In a toy robot's shoulder, this crank swings the arm ±15° with the stride, yet lets a child push the arm past it. Datum: shoulder axis and the end face of the arm's journal; distances run toward the robot's middle. Sizes in mm.

- Arm spindle: 6.4 dia seat, 1.8 long, from the datum; it turns freely in the crank when forced.
- Clutch disc: 14.6 dia, sprung against the crank's far side with about 7 N. It has four radial teeth at 90°, radius 5.2 to 7.1, 0.35 high, 7.2° wide, with 45° flanks.
- The arm holds in steps of 10° or finer, and slips near 65 mN m.
- Arm link: 2.6 thick, leaning 18° to the crank's plane, centred 16.4 from the datum and 9.6 off the axis. Its eye narrows to 3.77.
- The link must clear the disc all round.
- 200,000 a year.

Slipping teeth and a pin sliding in an eye both want a tough, slippery plastic, so this is acetal. Teeth and pin point the same way and leave the mould in one pull.

The body is a 2 mm disc, 18 mm across, with an arm out to the pin. Its 6.55 mm bore turns on the spindle. The far face has 48 radial teeth, 0.35 mm high. That gives 7.5° steps, and because 48 divides by four, all four disc teeth seat at once.

The pin stands 9.6 mm off the axis and 17.4 mm long, to reach the link past the clutch. Near the link it is 3.4 mm thick, so it can tilt in the waisted eye. It swells to 4.1 mm at the root, where its inner side still clears the clutch disc by 0.25 mm.

The clutch limits its load to 65 / 9.6 = 6.8 N. At 14.4 mm of lever that is 98 N mm, or about 14 MPa at the root.

That holds only while the crank stays square. The link pulls 15.5 mm beyond the middle of the short seat and tips the crank with 6.8 x 15.5 = 105 N mm; the spring, pressing it on the journal's 8.85 mm end face, holds only 7 x 4.4 = 31 N mm. Held by the spring alone, the crank would cock from about 2 N at the pin, and its bore could bind on the spindle before the clutch slips. So the disc is wider than its teeth, and the trunk must hold its rim above and below the axis: between the bearing wall, 0.25 mm outside it, and two lips 0.4 mm inside it. The lips are asked of the trunk's designer: 1.2 mm thick, 7.6 mm off the axis to clear the clutch disc, and joined to the wall round the rim, as free-standing ribs would bend away. They go in the trunk's rear half only; in front, the corner of the main circuit board is in the way. The crank then tips by 0.65 / 18, or about 2°, at most, and the bore binds only at 7°. Without the lips it still cocks, for on the wall alone the spring holds just 7 x 9 = 63 N mm.

The model, in CadQuery:

```python
"""Shoulder crank. Free on the spindle, along z; only the clutch ties it to the arm, so a forced arm slips.

z runs along the shoulder axis, away from the robot's middle; the brief's datum face lies at z = -7.7."""

import math
import cadquery as cq

RUN = 0.15  # play of a moulded journal or spigot
SHOULDER_X = 34.3
SHOULDER_TILT = 18
ARM_LINK_X = 11.4
CRANK_FACE, CRANK_BACK, CRANK_DISC, CRANK_SEAT, CRANK_THROW, CRANK_PIN = -7.7, -9.7, 14.6, 6.4, 9.6, 3.4
CRANK_RIM = 18  # wider than the clutch disc, CRANK_DISC: the trunk must hold this rim, or the link cocks the crank
CLUTCH_TEETH = 48
CLUTCH_DEPTH = 0.35
CLUTCH_INSIDE = 5.2


def cos(angle):
    return math.cos(math.radians(angle))


def tan(angle):
    return math.tan(math.radians(angle))


def turned(x, *steps):
    """A body of revolution about the upright axis at x, through steps (height along axis, diameter)."""
    points = [(d / 2, h) for h, d in [(steps[0][0], 0), *steps, (steps[-1][0], 0)]]
    return cq.Workplane("XZ", origin=(x, 0, 0)).polyline(points).close().revolve(360, (0, 0, 0), (0, 1, 0))


def ratchet_tooth(angle, level, way):
    """One radial tooth of the clutch, standing on level."""
    wires = []
    for radius in (CLUTCH_INSIDE, CRANK_DISC / 2 - 0.2):
        half = 0.96 * radius * tan(180 / CLUTCH_TEETH)
        points = [
            (radius, -half, level),
            (radius, half, level),
            (radius, 0.12 * half, level + way * CLUTCH_DEPTH),
            (radius, -0.12 * half, level + way * CLUTCH_DEPTH),
        ]
        wires.append(cq.Wire.makePolygon([cq.Vector(*p) for p in points], close=True))
    return cq.Solid.makeLoft(wires, True).rotate(cq.Vector(0, 0, 0), cq.Vector(0, 0, 1), angle)


tip = (ARM_LINK_X - SHOULDER_X) / cos(SHOULDER_TILT) - 3
teeth = [ratchet_tooth(360 * k / CLUTCH_TEETH, CRANK_BACK, -1) for k in range(CLUTCH_TEETH)]
pin = turned(
    CRANK_THROW,
    (tip, CRANK_PIN - 0.8),
    (tip + 0.5, CRANK_PIN - 0.07),
    (tip + 6.5, CRANK_PIN + 0.07),
    (CRANK_BACK, CRANK_PIN + 0.7),
)
seat = turned(
    0,
    (CRANK_BACK - 1, CRANK_SEAT + RUN),
    (CRANK_FACE - 0.3, CRANK_SEAT + RUN),
    (CRANK_FACE, CRANK_SEAT + RUN + 0.6),
)
arm = (
    cq.Workplane("XY", origin=(0, 0, CRANK_BACK))
    .center(CRANK_THROW / 2, 0)
    .slot2D(CRANK_THROW + 6, 6)
    .extrude(CRANK_FACE - CRANK_BACK)
)

crank = (
    cq.Workplane("XY", origin=(0, 0, CRANK_BACK))
    .circle(CRANK_RIM / 2)
    .extrude(CRANK_FACE - CRANK_BACK)
    .union(arm)
    .union(cq.Compound.makeCompound(teeth))
    .union(pin)
    .cut(seat)
)

result = crank
```
